This is the first gear of a servo's reduction, fixed on the motor's shaft. Heights are measured down from the shaft's end.

- Shaft: 1.495 mm, with a flat 0.55 mm from the axis over the last 1.8 mm.
- Wheel to drive: 50 teeth, module 0.3, 20°, shift −0.4, teeth thinned by 0.03 mm, centre 9 mm away, from 0.25 to 1.25 mm down. It floats by 0.2 mm along its pin, and the shaft by 0.1 mm.
- Backlash in the mesh: 0.05 mm.
- A fixed hood surrounds the shaft, open toward the wheel; its bore is 4.5 mm across at this level.
- Torque 12.8 mN·m at stall; speed to 19,000 rpm, reversing constantly.
- 20,000 a year.

Sixty teeth fit the centres at module 0.3, so the pinion has ten. A shift of +0.4 all but removes their undercut and matches the wheel. The tips come to 3.84 mm, 0.3 mm clear of the hood.

The tooth load is only 12.8 / 1.5 = 8.5 N. On a 1 mm face that is 8.5 / (1 × 0.3) × 2.7, about 77 MPa, so brass C360 is strong enough and needs no hardening.

The face is 1.8 mm long, as long as the flat, and covers the wheel wherever the two float. The hole is broached as a round with a flat, 0.02 mm under the shaft's size. The press holds the pinion along the shaft, and the flat takes the reversals. About 0.5 mm of metal is left between the hole and the tooth roots. The teeth are thinned by 0.02 mm, their share of the backlash.

The model, in build123d:

```python
"""Motor pinion; z = 0 is its end toward the motor, and z = 1.8 is level with the shaft's end."""

import math
from collections import namedtuple
from functools import cache
from build123d import *

Gear = namedtuple("Gear", "module teeth shift thinning")
SHIFT, PRESSURE_ANGLE = 0.4, 20
MOTOR_PINION = Gear(0.3, 10, SHIFT, 0.02)
PINION_FACE = 1.8
SHAFT_PRESS = 0.02
Bearing = namedtuple("Bearing", "bore outer width chamfer")
SMALL = Bearing(1.5, 4, 2, 0.08)
SLIDE = 0.005
SHAFT_FLAT = 0.55
SHAFT_D = SMALL.bore - SLIDE


def polar(r, degrees):
    return (r * math.cos(math.radians(degrees)), r * math.sin(math.radians(degrees)))


def tip_d(gear):
    return gear.module * (gear.teeth + 2 + 2 * gear.shift)


def teeth(gear, tip=None, root=None):
    """An involute spur gear's outline, with a tooth on +X."""
    angle, pitch_r = math.radians(PRESSURE_ANGLE), gear.module * gear.teeth / 2
    base_r, tip_r = pitch_r * math.cos(angle), (tip or tip_d(gear)) / 2
    root_r = root / 2 if root else pitch_r - gear.module * (1.25 - gear.shift)
    thick = gear.module * (math.pi / 2 + 2 * gear.shift * math.tan(angle)) - gear.thinning

    def half(r):
        at = math.acos(min(1, base_r / r))
        return math.degrees(thick / 2 / pitch_r + math.tan(angle) - angle - math.tan(at) + at)

    foot, step, edges = max(base_r, root_r + (0 if root else 0.45 * gear.module)), 360 / gear.teeth, []
    flank = (foot, (foot + tip_r) / 2, tip_r)
    for middle in (k * step for k in range(gear.teeth)):
        edges += [Edge.make_three_point_arc(*(polar(r, middle + side * half(r)) for r in flank)) for side in (-1, 1)]
        edges.append(Edge.make_three_point_arc(*(polar(tip_r, middle + side * half(tip_r)) for side in (-1, 0, 1))))
        edges.append(Edge.make_three_point_arc(polar(foot, middle + half(foot)), polar(root_r, middle + step / 2), polar(foot, middle + step - half(foot))))
    face = Face(Wire(edges))
    return face if face.normal_at().Z > 0 else -face


def flatted(d, flat):
    """A round with one flat, which faces +Y."""
    with BuildSketch(mode=Mode.PRIVATE) as outline:
        Circle(d / 2)
        with Locations((0, flat)):
            Rectangle(d, d, align=(Align.CENTER, Align.MIN), mode=Mode.SUBTRACT)
    return outline.sketch


def wheel(gear, face, hole):
    with BuildPart() as part:
        extrude(teeth(gear), face)
        extrude(hole, face, mode=Mode.SUBTRACT)
    return part.part


def shaft_hole():
    """Grips the motor shaft and its flat."""
    return flatted(SHAFT_D - SHAFT_PRESS, SHAFT_FLAT - SHAFT_PRESS / 2)


@cache
def make_motor_pinion():
    return wheel(MOTOR_PINION, PINION_FACE, shaft_hole())


result = make_motor_pinion()
```
